- Job: where the charging cable leaves a connector's handle, keep rain out and keep the cable from kinking at the edge.
- Datum: the point where the cable's axis crosses the handle's end face. That face lies at 45° to the axis, so the handle covers the boot further on its upper side than on its lower.
- Cable: rubber jacket, 17 mm across. The boot is threaded on before the wires are connected.
- Handle: two shells that close round the boot. Their opening is 29.2 mm across. A rib 2.2 to 2.5 mm thick, with a 22.4 mm hole, stands 23 mm inside the datum. Screw posts begin 28 mm inside.
- Motion: the cable bends mostly up and down, in the handle's plane, at every use.
- Load: a clamp further inside takes the 250 N tug on the cable.
- Outdoors, IP54, -25 to 40 °C.
- Quantity: 4,000 a year.

Two seals and a soft bend are wanted from one piece, so it is moulded in TPU, which is elastic enough for both.

A 23 mm neck sits in the shells' 22.4 mm rib and is squeezed 0.3 mm a side. Its groove is 3 mm wide for the rib and also holds the boot lengthwise. Inside, the bore starts at 16 mm, 0.5 mm a side under the jacket. It widens by 0.6° toward the tip, so it grips under the neck, is free at the outer end and lets the core pin draw.

Outside the handle the body tapers from 29 to 25 mm. Slots 3 mm wide cut it from above and below, staggered, and leave a tube 1.7 to 2.1 mm thick with a 4 mm spine on either side. It therefore bends easily in the handle's plane, and the tube keeps the slots closed to water. Six lie below and three above, where the slanted handle covers more.

CAD program (build123d, mm):

```python
"""Boot. Along x; staggered slots let it bend, and its bore narrows to grip the jacket under the neck."""

import math
from build123d import *

DRAFT = 0.6
BOOT_FROM, BOOT_TO, BOOT_ROOT_R, BOOT_TIP_R = -27, 38, 14.5, 12.5
BOOT_NECK_X = -23
BOOT_NECK_R = 11.5
BOOT_SEAL_R = 8
BOOT_SLOTS, BOOT_SLOT_W, BOOT_CORE_R, BOOT_SPINE = {1: (14, 22, 30), -1: (-6, 2, 10, 18, 26, 33)}, 3, 10.3, 4
UP = (Align.CENTER, Align.CENTER, Align.MIN)


def slope(length, lean=DRAFT):
    return length * math.tan(math.radians(lean))


def boot_waist():
    """What is left of the boot in a slot: a tube with a spine on either side."""
    with BuildSketch() as waist:
        Circle(BOOT_CORE_R)
        Rectangle(2 * BOOT_ROOT_R + 1, BOOT_SPINE)
    return waist.sketch


def boot_bore(x0=BOOT_FROM, x1=BOOT_TO):
    r = lambda x: BOOT_SEAL_R + slope(x - BOOT_FROM)
    return Pos(x0, 0) * Rot(0, 90, 0) * Cone(r(x0), r(x1), x1 - x0, align=UP, mode=Mode.PRIVATE)


with BuildPart() as boot:
    with BuildSketch():
        Polygon((BOOT_FROM, 0), (BOOT_TO, 0), (BOOT_TO, BOOT_TIP_R - 1), (BOOT_TO - 1, BOOT_TIP_R), (0, BOOT_ROOT_R), (BOOT_FROM, BOOT_ROOT_R), align=None)
        with Locations((BOOT_NECK_X, BOOT_NECK_R)):
            Rectangle(BOOT_SLOT_W, BOOT_ROOT_R, align=(Align.CENTER, Align.MIN), mode=Mode.SUBTRACT)
    revolve(axis=Axis.X)
    for side, places in BOOT_SLOTS.items():
        for x in places:
            with BuildSketch(Plane((x, 0, 0), (0, 0, -1), (1, 0, 0))):
                with Locations((0, side * BOOT_ROOT_R)):
                    Rectangle(3 * BOOT_ROOT_R, 2 * BOOT_ROOT_R)
                add(boot_waist(), mode=Mode.SUBTRACT)
            extrude(amount=BOOT_SLOT_W / 2, both=True, mode=Mode.SUBTRACT)
    add(boot_bore(), mode=Mode.SUBTRACT)

result = boot.part
```
